A miniature plug-in relay (2,000,000 a year, 55 °C air) needs its base, which sits on the socket, carries the works and holds the cover against a 60 N pull. From the centre of the 27×21 mm case, x rearward, z up from the socket, it takes eight terminals with 3.0×0.5 shanks at y ±6.6, x −9.7, −5.6, 0.7 and 7.05, shouldered at z 5.6 (third row: 3.5 wide at 3.8); yoke legs at (11.4, ±6.5), shouldered at z 3.8 above 1.2×2.0 tangs; a 1.2×4.0 bobbin tenon at x −3.0; 0.5 lamp leads at (6.55, ±8.4) down to z 5.1; the flag's back at x −11.2, above z 11.4, to be propped until the cover is on; and the cover, 1.0 thick from z 1.0, with 4.4 wide windows at z 3.15 to 5.2 mid-side. The two sides need 2,000 V insulation, the first two rows 1,000 V.

One part has to locate everything, insulate the mains and hold the cover. I mould it in PBT-GF30 V0, which stays stiff when warm. Glass-filled plastic splits easily, so the terminal slots are 0.49 mm for 0.5 mm metal, only 0.01 of interference. Recesses 1.2 mm deep underneath let terminals and tangs be staked clear of the socket.

Two lugs catch the cover's windows. Each takes 30 N on a root of 3.4 × 1.35 = 4.6 mm², which is 6.5 MPa in shear. Notches in the rim below them let a straight-pull mould form their undersides.

A rib 1.2 mm thick and 6.2 high stands between the poles' contacts, and its front end, 0.1 mm behind the flag, props it. A groove 1.6 mm deep cuts the straight surface path between the first two rows, but it ends only 0.45 mm past the terminals' 3.5 mm wide posts. The way round its end is 3.75 mm, hardly more than the 3.6 straight across, though either is ample for 1,000 V. Coring from below leaves a 1.8 mm deck, and gives room to stake the bobbin's tenon under it.

The model, in FreeCAD:

```python
"""Base. Heights are from the tips of the terminals' pins, which are PIN_L = 6.4 below the socket's face, the brief's z 0."""

import math

import FreeCAD as App
import Part
from FreeCAD import Vector

DRAFT = 0.5
PIN_T = 0.5
PIN_L = 6.4
POLE_Y = 13.2 / 2
NC_X = -9.7
NO_X = NC_X + 4.1
COMMON_X = NO_X + 6.3
COIL_X = COMMON_X + 6.35
SHANK_W = 3.0
POST_W = 3.5
SHOULDER_Z = (10.2, 10.9)  # the common terminals' shoulders are sunk in the deck, away from the cover's window
LENGTH = 27
WIDTH = 21
CORNER = 0.7
RIM_Z, DECK_Z = 7.4, 12.0
STAKE_Z = 7.6  # floor of the staking recesses
LUG_W, LUG_Z, LUG_H, LUG_OUT = 3.4, 9.7, 1.7, 0.55
RIM_NOTCH = 5.4
CORING_Z = DECK_Z - 1.8
CORING = [(-8.2, 5.8, 6.8), (-2.45, 3.3, 15.6), (3.9, 3.3, 15.6), (9.0, 4.2, 6.8)]  # x, length and width
PLAY, CLOSE = 0.1, 0.05  # clearances: a side round the plinth and the lamp's leads, in all across the slots and seats
SNUG = 0.01
BARRIER_BACK, BARRIER_T = -4.2, 1.2
WALL = 1.0
YOKE_T = 1.2
YOKE_X = 10.8
LEG_Y, LEG_W, LEG_Z, TANG_W = 6.5, 3.4, 10.2, 2.0
WINDING_X = (-2.4, 9.5)
FOOT_X = (-3.6, WINDING_X[0])
TENON_W = 4.0
FLAG_T = 0.8
FLAG_X = -12.0
ROD_Z = 17.8
LEAD_D = 0.5
LEAD_Y = 8.4
LEAD_END = 11.5
LEAD_X = COIL_X - (PIN_T + LEAD_D) / 2
SIDES = (-1, 1)


def span(x, y, z):
    """Makes a block between pairs of limits."""
    return Part.makeBox(*[abs(b - a) for a, b in (x, y, z)], Vector(min(x), min(y), min(z)))


def block(x, y, length, width, z):
    """Makes a block centred on x and y, between two heights."""
    return span((x - length / 2, x + length / 2), (y - width / 2, y + width / 2), z)


def rounded(x, length, width, radius, z):
    """Draws a level rectangle with rounded corners, centred on x."""
    a, b = length / 2 - radius, width / 2 - radius
    corners = [(a, b, 0), (-a, b, 90), (-a, -b, 180), (a, -b, 270)]
    arcs = [Part.makeCircle(radius, Vector(x + cx, cy, z), Vector(0, 0, 1), t, t + 90) for cx, cy, t in corners]
    edges = []
    for i, arc in enumerate(arcs):
        edges += [Part.makeLine(arcs[i - 1].Vertexes[-1].Point, arc.Vertexes[0].Point), arc]
    return Part.Wire(edges)


def drafted(x, length, width, radius, z, taper):
    """Makes a rounded block that narrows by the taper from the first height to the second."""
    inset = abs(z[1] - z[0]) * math.tan(math.radians(taper))
    start = rounded(x, length, width, radius, z[0])
    end = rounded(x, length - 2 * inset, width - 2 * inset, radius - inset, z[1])
    return Part.makeLoft([start, end], True, True)


plinth_l, plinth_w = LENGTH - 2 * (WALL + CLOSE), WIDTH - 2 * (WALL + PLAY)
pins = [(x, s * POLE_Y) for x in (NC_X, NO_X, COMMON_X, COIL_X) for s in SIDES]
legs = [(YOKE_X + YOKE_T / 2, s * LEG_Y) for s in SIDES]

rim = Part.Face(rounded(0, LENGTH, WIDTH, CORNER, PIN_L)).extrude(Vector(0, 0, RIM_Z - PIN_L))
rim = rim.cut([block(0, s * (plinth_w / 2 + 1), RIM_NOTCH, 2, (PIN_L, RIM_Z)) for s in SIDES])
plinth = drafted(0, plinth_l, plinth_w, 0.4, (RIM_Z, DECK_Z), DRAFT)

# snap lugs with their lead-in
wall, tip = plinth_w / 2, plinth_w / 2 + LUG_OUT
profile = [(wall - 0.2, RIM_Z), (wall, RIM_Z), (wall, LUG_Z), (tip, LUG_Z), (tip, LUG_Z + 0.4), (wall - 0.2, LUG_Z + LUG_H)]
lugs = []
for s in SIDES:
    outline = Part.makePolygon([Vector(-LUG_W / 2, s * y, z) for y, z in profile + profile[:1]])
    lugs.append(Part.Face(outline).extrude(Vector(LUG_W, 0, 0)))

# barrier between the poles; its nose keeps the flag upright until the cover is on
nose = FLAG_X + FLAG_T + CLOSE
barrier = drafted((nose + BARRIER_BACK) / 2, BARRIER_BACK - nose, BARRIER_T, 0.4, (DECK_Z, ROD_Z + 0.4), DRAFT)

base = rim.multiFuse([plinth, barrier] + lugs).removeSplitter()

for s in SIDES:  # creepage grooves between NC and NO, and seats for the yoke's legs
    base = base.cut([
        span(((NC_X + NO_X) / 2 - 0.5, (NC_X + NO_X) / 2 + 0.5), (s * 4.4, s * WIDTH), (DECK_Z - 1.6, DECK_Z)),
        span((YOKE_X, LENGTH), (s * (LEG_Y - LEG_W / 2 - 0.2), s * (LEG_Y + LEG_W / 2 + 0.2)), (LEG_Z, DECK_Z)),
    ])

# coring
base = base.cut([drafted(x, length, width, 0.6, (CORING_Z, PIN_L), -1) for x, length, width in CORING])

# staking recesses
recesses = [block(x, y, PIN_T + 0.7, SHANK_W + 1, (PIN_L, STAKE_Z)) for x, y in pins]
recesses += [block(x, y, YOKE_T + 0.2, TANG_W + 1.4, (PIN_L, STAKE_Z)) for x, y in legs]
base = base.cut(recesses)

slots = [block(x, y, PIN_T - SNUG, SHANK_W + CLOSE, (0, DECK_Z)) for x, y in pins]
# the yoke's tangs slip in, and staking holds them
slots += [block(x, y, YOKE_T + CLOSE, TANG_W + PLAY, (0, DECK_Z)) for x, y in legs]
# mortise for the bobbin's foot
slots.append(block(sum(FOOT_X) / 2, 0, FOOT_X[1] - FOOT_X[0] + PLAY, TENON_W + PLAY, (0, DECK_Z)))
base = base.cut(slots)

# seats for the common terminals' shoulders
base = base.cut([block(COMMON_X, s * POLE_Y, PIN_T - SNUG, POST_W + PLAY, (SHOULDER_Z[0], DECK_Z)) for s in SIDES])

# these hold the lamp's leads against the coil terminals
base = base.cut([Part.makeCylinder(LEAD_D / 2 + PLAY, 1, Vector(LEAD_X, s * LEAD_Y, LEAD_END - PLAY)) for s in SIDES])

result = base.removeSplitter()
Part.show(result)
```
